In the gearbox of a battery toy, this piece takes the drive from one gear and passes it on more slowly, turning at 256 rpm on a fixed 2 mm steel axle. With z along the axle from the box's middle plane, the driving pinion has 13 teeth from z = −6 to −1.5 and the driven gear 31 teeth from −3 to 0.8; both are module 0.5, stand 11 mm away, and have profile shifts of +0.3 and −0.3. Bosses limit the room to z = −6.3 and 1.8, a worm reaching z = −3 begins 6.2 mm from the axle, and the driven gear's hub has a radius of 2.4 mm. The stalled motor loads the piece with 25 N mm; it is greased once for life, and 100,000 are made a year.

An 11 mm centre distance at module 0.5 means 44 teeth in each pair, so this piece has a 31-tooth wheel and a 13-tooth pinion. Thirteen teeth would be undercut without a profile shift of at least 0.24; I use +0.3 on the pinion and −0.3 on the wheel, which match the mates and keep the centres standard.

The wheel is 2.5 mm wide and ends at z = −3.5, so it passes the worm and the driven gear with 0.5 mm to spare. Its teeth also clear the driven gear's hub by 0.5 mm. The pinion runs on to z = 1 and covers the driven gear's full width. At stall its teeth carry 25/3.25 = 7.7 N.

Acetal slides well on steel, so the piece runs directly on the axle in a straight 2.1 mm bore. The hub is 7.7 mm long, which limits tilting and leaves 0.4 mm of end play. Wheel and pinion are moulded as one.

CAD program (build123d, mm):

```python
"""Middle gear."""

from math import acos, cos, degrees, pi, radians, sin, tan
from build123d import *

PLAY = 0.2  # here the chamfer at both ends of the bore
MODULE, BACKLASH = 0.5, 0.1
MIDDLE_TEETH = 31
MIDDLE_PINION_TEETH = 13
SHIFT = 0.3  # modules, out on the two pinions and in on their wheels, so that the centres stay standard
MIDDLE_Z = (-6, -3.5)
MIDDLE_PINION_Z = 1
HUB_Z, HUB_D = (-6.1, 1.6), 4.2
RUN_PLAY = 0.1  # the bore is this much wider than the axle
AXLE_D = 2


def polar(length, angle, start=(0, 0)):
    return start[0] + length * cos(radians(angle)), start[1] + length * sin(radians(angle))


UP = (Align.CENTER, Align.CENTER, Align.MIN)


def gear_outline(module, teeth, backlash, shift=0):
    """Involute teeth of 20 degrees; the first points along x."""
    pitch = module * teeth / 2
    base, root, tip = pitch * cos(radians(20)), pitch + (shift - 1.25) * module, pitch + (shift + 1) * module
    thickness = (pi / 2 + 2 * shift * tan(radians(20))) * module - backlash / 2

    def half_angle(r):
        pressure = acos(min(base / r, 1))
        return degrees(thickness / (2 * pitch) + tan(radians(20)) - radians(20) - tan(pressure) + pressure)

    radii = (max(base, root), (max(base, root) + tip) / 2, tip)
    with BuildLine() as tooth:
        for way in (-1, 1):
            ThreePointArc(*[polar(r, way * half_angle(r)) for r in radii])
            if base > root:
                Line(*[polar(r, way * half_angle(base)) for r in (root, base)])
        Line(*[polar(tip, way * half_angle(tip)) for way in (-1, 1)])
        Line(polar(root, half_angle(root)), polar(root, 360 / teeth - half_angle(root)))
    with BuildSketch() as outline:
        make_face([edge.rotate(Axis.Z, 360 * k / teeth) for k in range(teeth) for edge in tooth.edges()])
    return outline.sketch


wheel = gear_outline(MODULE, MIDDLE_TEETH, BACKLASH, -SHIFT)
wheel_z = MIDDLE_Z
pinion_teeth = MIDDLE_PINION_TEETH
pinion_z = (MIDDLE_Z[1], MIDDLE_PINION_Z)

with BuildPart() as gear:
    with Locations((0, 0, HUB_Z[0])):
        Cylinder(HUB_D / 2, HUB_Z[1] - HUB_Z[0], align=UP)
    for outline, (low, high) in ((wheel, wheel_z), (gear_outline(MODULE, pinion_teeth, BACKLASH, SHIFT), pinion_z)):
        with BuildSketch(Plane.XY.offset(low)):
            add(outline)
        extrude(amount=high - low)
    Hole((AXLE_D + RUN_PLAY) / 2)
    chamfer(gear.edges().filter_by(GeomType.CIRCLE).filter_by(lambda edge: edge.is_closed).group_by(SortBy.RADIUS)[0], PLAY)

result = gear.part
```
